A servo's third reduction needs a wheel that turns as one with a larger steel pinion below it. Heights are from the wheel's underside, in mm.

- Driving pinion: 11 teeth, module 0.3, 20°, shift +0.4, 6.3 away, covering at least 1.6 of the wheel's height when both float apart. Ratio 31:11.
- Own pinion: its upper end is toothed, 11 teeth of module 0.4, shift +0.4, ground to 4.6 diameter over a length of 1.8. It enters from below, and its end face at 1.8 runs against a bush, which the wheel must not touch.
- Output bearing: its outer ring comes to 5.0 from the axis.
- Another gear turns below, at −0.15 when both have floated together.
- Load: 57 N at the teeth, 0.27 N m, reversing; 322 rpm.
- Greased, closed room; 20,000 a year.

With 57 N at the teeth, face width is what counts. The pinion's toothed end is 1.8 mm long, and I use 1.7 of it. The last 0.1 mm lets the pinion stand proud, so it alone runs on the bush.

With 1.6 mm in mesh at worst, the roots see 57/(1.6 × 0.3 × 0.3) = 396 MPa, with a form factor of 0.3. That rules out brass. The wheel is 16MnCr5, turned from bar, broached, hobbed and case-hardened.

The ratio and the 6.3 mm centres give 31 teeth of module 0.3, shifted by −0.4 to match the pinion. The tips reach 4.83 mm and pass the bearing by 0.17 mm.

The bore is cut to the pinion's tooth form with 0.016 mm of press, so the teeth carry the torque. Its countersunk mouth, 4.9 mm wide, is on the underside, where the pinion comes in. The underside is otherwise flat, because another gear turns just below.

The model, in CadQuery:

```python
"""Third wheel."""

from math import acos, cos, degrees, pi, radians, sin, tan
import cadquery as cq


def polar(radius, angle):
    return radius * cos(radians(angle)), radius * sin(radians(angle))


class Gear:
    def __init__(self, module, teeth, shift, thinning, pressure_angle=20):
        self.module = module
        self.teeth = teeth
        self.shift = shift
        self.thinning = thinning  # its half of the mesh's backlash
        self.pressure_angle = pressure_angle

    @property
    def pitch_r(self):
        return self.module * self.teeth / 2

    @property
    def tip_r(self):
        return self.pitch_r + self.module * (1 + self.shift)

    @property
    def root_r(self):
        return self.pitch_r - self.module * (1.25 - self.shift)


SHIFT = 0.4
SLOW_THINNING = 0.01
WHEEL_3 = Gear(0.3, 31, -SHIFT, SLOW_THINNING)
PINION_3 = Gear(0.4, 11, SHIFT, SLOW_THINNING)
WHEEL_3_B = 1.7
SPIGOT_3_D = 4.6
SPIGOT_CHAMFER, MOUTH_ANGLE = 0.15, 120  # lead-ins of the spigots and of the wheels' toothed bores
PRESS = 0.016  # interference of the spigots


def tooth_half_angle(gear, r, thinning=0.0):
    alpha = radians(gear.pressure_angle)
    beta = acos(min(gear.pitch_r * cos(alpha) / r, 1))
    thickness = gear.module * (pi / 2 + 2 * gear.shift * tan(alpha)) - gear.thinning - thinning
    return degrees(thickness / (2 * gear.pitch_r) + (tan(alpha) - alpha) - (tan(beta) - beta))


def teeth(gear, tip_r=None, under=0.0):
    """Involute teeth, the first on +X. tip_r: turned down to this; under: smaller all round by this."""
    root, tip = gear.root_r - under, (tip_r or gear.tip_r) - under
    foot = gear.pitch_r * cos(radians(gear.pressure_angle))
    middle = (foot + tip) / 2
    foot_a, middle_a, tip_a = [tooth_half_angle(gear, r, 2 * under) for r in (foot, middle, tip)]
    pitch = 360 / gear.teeth

    outline = cq.Workplane("XY").moveTo(*polar(root, -foot_a))
    for k in range(gear.teeth):
        a = k * pitch
        outline = (
            outline.lineTo(*polar(foot, a - foot_a))
            .threePointArc(polar(middle, a - middle_a), polar(tip, a - tip_a))
            .threePointArc(polar(tip, a), polar(tip, a + tip_a))
            .threePointArc(polar(middle, a + middle_a), polar(foot, a + foot_a))
            .lineTo(*polar(root, a + foot_a))
            .threePointArc(polar(root, a + pitch / 2), polar(root, a + pitch - foot_a))
        )
    return outline.close()


def wheel_bore(gear, spigot_d):
    return teeth(gear, spigot_d / 2, PRESS / 2)


def mouth_d(spigot_d):
    return spigot_d + 2 * SPIGOT_CHAMFER


def make_third_wheel():
    return (
        teeth(WHEEL_3)
        .extrude(WHEEL_3_B)
        .faces("<Z")
        .workplane(origin=(0, 0, 0))
        .cskHole(2, mouth_d(SPIGOT_3_D), MOUTH_ANGLE)
        .cut(wheel_bore(PINION_3, SPIGOT_3_D).extrude(WHEEL_3_B))
    )


result = make_third_wheel()
```
